- Carries torque from a belt pulley to a small bevel pinion in a robot's wrist: 2.5 N·m at peak, up to 1,300 rpm, in both directions.
- Datum: wrist centre; distances run outward along the shaft.
- Bevel pinion, 58.5 to 66: bore 6 mm with a flat 2.5 mm from the axis; held by a washer on its inner end.
- Two 6900 ball bearings (10 x 22 x 6), at 66 to 72 and 80 to 86. A lip seal for a 10 mm shaft runs between them.
- Toothed pulley, 87.5 to 99: bore 10 mm, keyway for a 3 x 3 x 10 key; held by a disc on its outer end.
- The shaft goes in from the pulley's side, through both bearings.
- Grease on the pinion's side, dry on the belt's.

Everything slides on from the two ends, so the shaft steps down toward the pinion: 10 mm through bearings and seal, then 6 mm. One collar, 12 across and 1.5 wide, lies between outer bearing and pulley and locates both.

The 10 mm length begins with a smooth cone from 8.4 mm up to full size, at 30° to the axis and 1.4 long. The seal is already in place when the shaft goes in. A plain 0.3 chamfer would begin at 9.4 mm, 1 mm too wide, and its edge could cut or fold the lip. The cone lies under the inner bearing, which keeps 4.6 of its 6 mm seat, and the pinion keeps a shoulder 1.2 wide.

The weakest place is the 6 mm end with its M3 thread inside. 2.5 N·m gives about 64 MPa of shear there before the flat is counted. The pinion's teeth, 6.3 from the axis and 5.5 from the shoulder, take about 400 N and bend this end with up to 110 MPa more. Together that makes about 160 MPa against a yield of 340. The bending also reverses with every turn of the shaft, and the flat and the sharp corner at the shoulder raise it to about 250 at peak, little under the 280 or so that C45 bears without end. But peaks are short, and at the drive's rated 1 N·m it is only about 100. So plain C45 is strong enough without hardening.

The seal's track, between the bearings, does need it: induction-hardened to at least 45 HRC, then plunge-ground. Soft steel would wear under the lip, and turning marks would pump grease toward the belt in one of the two directions.

A milled flat at 2.48 drives the pinion. The seats for pinion and bearings are 0.03 under size, for retaining compound. At the other end the key lies in a seat 10 long and 1.8 deep.

The shaft is 39.5 long and ends 0.5 short of the pinion's face and of the pulley's. So the washer and the disc, each under an M3 screw, clamp the wheels and not the shaft.

The part in OpenSCAD (millimetres):

```openscad
// Twist input shaft.

$fn = 96;
eps = 0.01;

CHAMFER = 0.3;
SEAT_PLAY = 0.02;
BOND_PLAY = 0.03;

SERVO_SHOULDER = 7.5;
SERVO_SHAFT_END = 18.5;
PRONG_FLOOR_Y = 80;
B6900 = [10, 22, 6];  // bore, outside diameter, width

PULLEY_Y = PRONG_FLOOR_Y + SERVO_SHOULDER;
SHAFT_END_Y = PRONG_FLOOR_Y + SERVO_SHAFT_END;
INPUT_BEARINGS_Y = [66, 80];
BEVEL_BORE = 6;
BEVEL_FLAT = 2.5;
BEVEL_FRONT_Y = 58.5;
SHAFT_START_Y = BEVEL_FRONT_Y + 0.5;
SHAFT_COLLAR_D = 12;
SHAFT_CONE_D = 8.4;  // a smooth cone, 30 degrees to the axis, opens the seal's lip
SHAFT_CONE_L = 1.4;
SPIGOT_END_Y = INPUT_BEARINGS_Y[1] + B6900[2];
KEY_W = 3;  // parallel key 3 x 3, DIN 6885
KEY_L = 10;
KEY_FLOOR = 3.2;
INPUT_KEY_Y = (PULLEY_Y + SHAFT_END_Y) / 2;

SCREW_D = 3;
SCREW_PITCH = 0.5;


// The turned shaft, along Y.
module turned_shaft() {
    start = INPUT_BEARINGS_Y[0];
    bevel_r = (BEVEL_BORE - BOND_PLAY) / 2;
    spigot_r = (B6900[0] - BOND_PLAY) / 2;
    collar_r = SHAFT_COLLAR_D / 2;
    pulley_r = (B6900[0] - SEAT_PLAY) / 2;
    cone_r = SHAFT_CONE_D / 2;
    cone_end = start + SHAFT_CONE_L * (spigot_r - cone_r) / (B6900[0] / 2 - cone_r);

    rotate([-90, 0, 0])
        rotate_extrude()
            polygon([
                [0, SHAFT_START_Y],
                [bevel_r - CHAMFER, SHAFT_START_Y],
                [bevel_r, SHAFT_START_Y + CHAMFER],
                [bevel_r, start],
                [cone_r, start],
                [spigot_r, cone_end],
                [spigot_r, SPIGOT_END_Y],
                [collar_r - CHAMFER, SPIGOT_END_Y],
                [collar_r, SPIGOT_END_Y + CHAMFER],
                [collar_r, PULLEY_Y - CHAMFER],
                [collar_r - CHAMFER, PULLEY_Y],
                [pulley_r, PULLEY_Y],
                [pulley_r, SHAFT_END_Y - CHAMFER],
                [pulley_r - CHAMFER, SHAFT_END_Y],
                [0, SHAFT_END_Y]
            ]);
}

// A tapped hole down from z = 0, with the run-out and cone of its core drill.
module tapped(d, depth, pitch) {
    core = (d - pitch) / 2;
    run_out = 2 * pitch;
    rotate_extrude()
        polygon([
            [0, eps],
            [0, -depth - run_out - core * tan(20)],
            [core, -depth - run_out],
            [core, -depth],
            [d / 2, -depth],
            [d / 2, eps]
        ]);
}

module key_seat() {
    hull()
        for (s = [-1, 1])
            translate([KEY_FLOOR, INPUT_KEY_Y + s * (KEY_L - KEY_W) / 2, 0])
                rotate([0, 90, 0])
                    cylinder(d = KEY_W, h = B6900[0] / 2 - KEY_FLOOR + eps);
}

module flat() {
    translate([BEVEL_FLAT - SEAT_PLAY, SHAFT_START_Y - 1, -BEVEL_BORE / 2])
        cube([1, INPUT_BEARINGS_Y[0] - SHAFT_START_Y + 1, BEVEL_BORE]);
}

difference() {
    turned_shaft();

    key_seat();
    flat();

    // Pulley screw
    translate([0, SHAFT_END_Y, 0])
        rotate([-90, 0, 0])
            tapped(SCREW_D, 8, SCREW_PITCH);

    // Pinion screw
    translate([0, SHAFT_START_Y, 0])
        rotate([90, 0, 0])
            tapped(SCREW_D, 7, SCREW_PITCH);
}
```
